- Keeps dripping water out of the joint between a robot's domed top cover and the flat ring beneath it.
- The ring is in two halves, radius 164 to 177 mm; each half takes one of these parts.
- The cover's rim is 2.5 mm thick, outer radius 168 mm, and stops 2 mm above the ring.
- Screw heads 5.7 mm across stand on lugs inside the ring, at radius 161 mm.
- The cover comes off for service and goes back on; the seal must stay on the ring.
- Only light closing force is available: the cover is thin plastic.
- 40 a year.

The gap is 2 mm and the cover can't press hard, so I use soft closed-cell foam, 3 mm thick. Closing the cover squeezes it by a third. Closed cells don't soak up the drips.

The strip is 5 mm wide and centred under the rim at radius 166.75 mm. That leaves 1.25 mm on each side of the 2.5 mm rim for a cover that sits slightly off. Its inner edge, at 164.25 mm, still clears the screw heads by 0.4 mm.

Each piece is a plain half ring, so it goes on and comes off with its half of the ring. The two ends butt together. It is laser-cut from self-adhesive sheet, which needs no tool, and the adhesive keeps it on the ring when the cover is lifted.

The model, in CadQuery:

```python
"""Rim gasket."""

import cadquery as cq

TOP_R = 168
TOP_WALL = 2.5
RIM_GASKET_T = 3
RIM_GASKET_W = 5

middle = TOP_R - TOP_WALL / 2
outer = middle + RIM_GASKET_W / 2
inner = middle - RIM_GASKET_W / 2

# one on each half of the ring; their ends meet at y = 0
result = (
    cq.Workplane("XY")
    .moveTo(-outer, 0)
    .threePointArc((0, -outer), (outer, 0))
    .lineTo(inner, 0)
    .threePointArc((0, -inner), (-inner, 0))
    .close()
    .extrude(RIM_GASKET_T)
)
```
